An upright shaft carries a peristaltic pump's rotor above the case, and a gear wheel below turns it. Heights count from the underside of the lower bearing.

- **Bearings:** two 608 (8 mm bore) at 0 to 7 and 13 to 20 mm, with a loose spacer between their inner rings.
- **Shaft seal:** for a 12 mm shaft, at 20.5 to 23.5 mm. It is in place before the shaft goes in from above.
- **Wheel:** 8 mm bore, from -29.5 to -1.5 mm, with a 3 mm cross hole at -25.5 mm.
- **Rotor:** 10 mm bore, from 24.5 to 53.5 mm. A slot 3.3 mm wide and 16.5 mm long in its lowest 4 mm takes the drive. An M6 screw clamps it from above and reaches down to 41.5 mm.
- **Loads:** 1 N m, and 200 N sideways at 39.2 mm.
- **Surroundings:** splashes of water and 70% ethanol at the top.
- **Number:** 2,000 a year.

The side load governs. It acts 39.2 - 16.5 = 22.7 mm above the middle of the upper bearing and bends the 8 mm journal with 200 x 22.7 / 50.3 = 90 MPa. Stainless 303 carries that and stands the splashes. The part is turned and passivated.

A 12 mm collar from 20 to 24.5 mm does three jobs: it rests on the upper bearing, runs in the seal and carries the rotor. A 0.4 mm chamfer leads it through the seal's lip.

The journal is ground to 8.005 mm for the bearings. Below it the shaft is 7.96 mm, so bearings and wheel slide over it freely. A clip under the lower bearing sits in a groove 6 mm across, where the torque makes 1,000 / 42.4 = 24 MPa.

Two 3 mm cross holes take pins for wheel and rotor. The top ends at 53 mm, 0.5 mm below the rotor's face, so the screw clamps the rotor and not the shaft. Its M6 thread is 13 mm deep.

The part in FreeCAD (millimetres):

```python
"""Spindle. z = 0 is the underside of the lower bearing. The journal is ground; bearings and wheel slide over the thinner tail."""

import FreeCAD as App
import Part
from FreeCAD import Vector

TOP = 196
COVER_T = 2
DECK_T = 3
DECK = TOP - COVER_T
BRACKET_H = 26
MOTOR_FACE = DECK - DECK_T - BRACKET_H
PINION_HUB = 7
PINION_AT = MOTOR_FACE + 3.5
WHEEL_AT = PINION_AT + PINION_HUB + 1
WHEEL_HUB = (-12, 16)
WHEEL_PIN = WHEEL_HUB[0] + 4
BEARING_D = 8
BEARING_W = 7
BEARING_GAP = 6
BEARING_STACK = 2 * BEARING_W + BEARING_GAP
SEAT_D = 10
COLLAR_D = 12
COLLAR_LEAD = 0.4
CLIP_D = 6
CLIP_T = 0.7
CROSS_PIN = 3
BASE_H = 27
BASE_TOP = TOP + BASE_H
TOP_DISC_T = 3
LOWER_DISC_T = 4
ROTOR_GAP = 22
ROTOR_AT = BASE_TOP - 0.5  # upper face of the lower disc


def pierce(part, holes, depth):
    """Cuts (diameter, places) holes along X from the YZ plane, depth to either side."""
    for d, places in holes:
        for y, z in places:
            part = part.cut(Part.makeCylinder(d / 2, 2 * depth, Vector(-depth, y, z), Vector(1, 0, 0)))
    return part


def turned(*profile):
    """Revolves a profile of (radius, z) about Z."""
    points = [Vector(r, 0, z) for r, z in profile]
    half = Part.Face(Part.makePolygon(points + points[:1]))
    return half.revolve(Vector(0, 0, 0), Vector(0, 0, 1), 360)


def ends(part):
    """The edges of a part's lowest and highest face."""
    circles = [e for e in part.Edges if isinstance(e.Curve, Part.Circle)]
    levels = [e.CenterOfMass.z for e in circles]
    return [e for e, z in zip(circles, levels) if z < min(levels) + 1e-4 or z > max(levels) - 1e-4]


SPINDLE_LOW = WHEEL_AT + WHEEL_HUB[0] - 1 - DECK
SPINDLE_SEAT = ROTOR_AT - LOWER_DISC_T - DECK
SPINDLE_TOP = ROTOR_AT + ROTOR_GAP + TOP_DISC_T - 0.5 - DECK
CROSS_PINS = [WHEEL_AT + WHEEL_PIN - DECK, SPINDLE_SEAT + LOWER_DISC_T / 2]
SPINDLE_TAP = 13
JOURNAL_D, TAIL_D = BEARING_D + 0.005, BEARING_D - 0.04  # k5, and a sliding fit

tail, journal, collar, seat = TAIL_D / 2, JOURNAL_D / 2, COLLAR_D / 2, SEAT_D / 2 - 0.01
spindle = turned((0, SPINDLE_LOW), (tail, SPINDLE_LOW), (tail, -CLIP_T - 0.05), (CLIP_D / 2, -CLIP_T - 0.05), (CLIP_D / 2, 0), (journal, 0),
                 (journal, BEARING_STACK), (collar - COLLAR_LEAD, BEARING_STACK), (collar, BEARING_STACK + COLLAR_LEAD), (collar, SPINDLE_SEAT),
                 (seat, SPINDLE_SEAT), (seat, SPINDLE_TOP), (0, SPINDLE_TOP))
spindle = spindle.makeChamfer(0.5, ends(spindle))
for r, depth in [(3, SPINDLE_TAP), (2.5, SPINDLE_TAP + 3)]:  # M6 for the centre screw
    spindle = spindle.cut(Part.makeCylinder(r, depth, Vector(0, 0, SPINDLE_TOP - depth)))
spindle = pierce(spindle, [(CROSS_PIN, [(0, z) for z in CROSS_PINS])], COLLAR_D)

result = spindle
Part.show(result)
```
